What it does: keeps rain and spray (IP54) out of a drone's battery hatch, which is opened at every pack change. 200 a year.

Measured from the hatch's centre:
- The opening is a hexagon, 260 mm across flats, with corners rounded to 143 mm from the centre.
- A flat plastic ledge surrounds it, out to 302 mm across flats.
- The lid's inner side walls stand 288 mm across flats, with corners about 165 mm out.
- Six fasteners sit toward the corners at 153 mm radius, each in a spacer 7 mm across. The spacers stop the lid's underside 4.2 mm above the ledge. Each stands on the flange of its fastener's catch, which is 11 mm across and rises 1 mm from the ledge.
- The ledge can move outward by about 1 mm as its plastic takes up water.
- The lid is thin sheet and bows slightly between fasteners.

The seal must stay with the lid when that is lifted off.

A thin lid held at six points cannot press hard, and it bows between them. The seal must therefore be soft and thick for its gap. I use 6.35 mm foam: squeezed to 4.2 mm at the fasteners it gives up 34%, so it still has squeeze left where the lid rises.

The ring is about 12 mm wide along the flats. Its inner edge lies about 1 mm outside the opening there and half a millimetre inside it at the corners; its outer edge clears the lid's side walls. A millimetre of swelling still leaves over 11 mm of it on the ledge.

At the corners the ring widens to about 21 mm and passes on both sides of each fastener, with about 7 mm of foam inside and outside the 7 mm hole. The 2 mm next to the hole lies on the catch's flange and is squeezed to 3.2 mm, by half; the other 5 mm or so bears on the ledge. Water that follows a fastener down still meets foam before the hatch.

One die cuts outline and holes together from sheet. The ring is stuck to the lid.

CAD program (CadQuery, mm):

```python
"""Cover gasket."""

import math
import cadquery as cq

COVER_R = 170
COVER_CORNER = 14
COVER_SCREW_R, HATCH_R, HATCH_CORNER = 153, 150, 45
GASKET_T = 6.35
SPACER_D = 7


def hexagon(corner_r, radius, inset=0):
    return (
        cq.Workplane("XY")
        .polygon(6, 2 * (corner_r - inset / math.cos(math.radians(30))))
        .extrude(GASKET_T)
        .edges("|Z")
        .fillet(radius - inset)
    )


gasket = (
    hexagon(COVER_R, COVER_CORNER, 4.5)
    .cut(hexagon(HATCH_R + 1, HATCH_CORNER + 10))
    .faces(">Z")
    .workplane(origin=(0, 0, 0))
    .polarArray(COVER_SCREW_R, 0, 360, 6)
    .hole(SPACER_D)
)

result = gasket
```
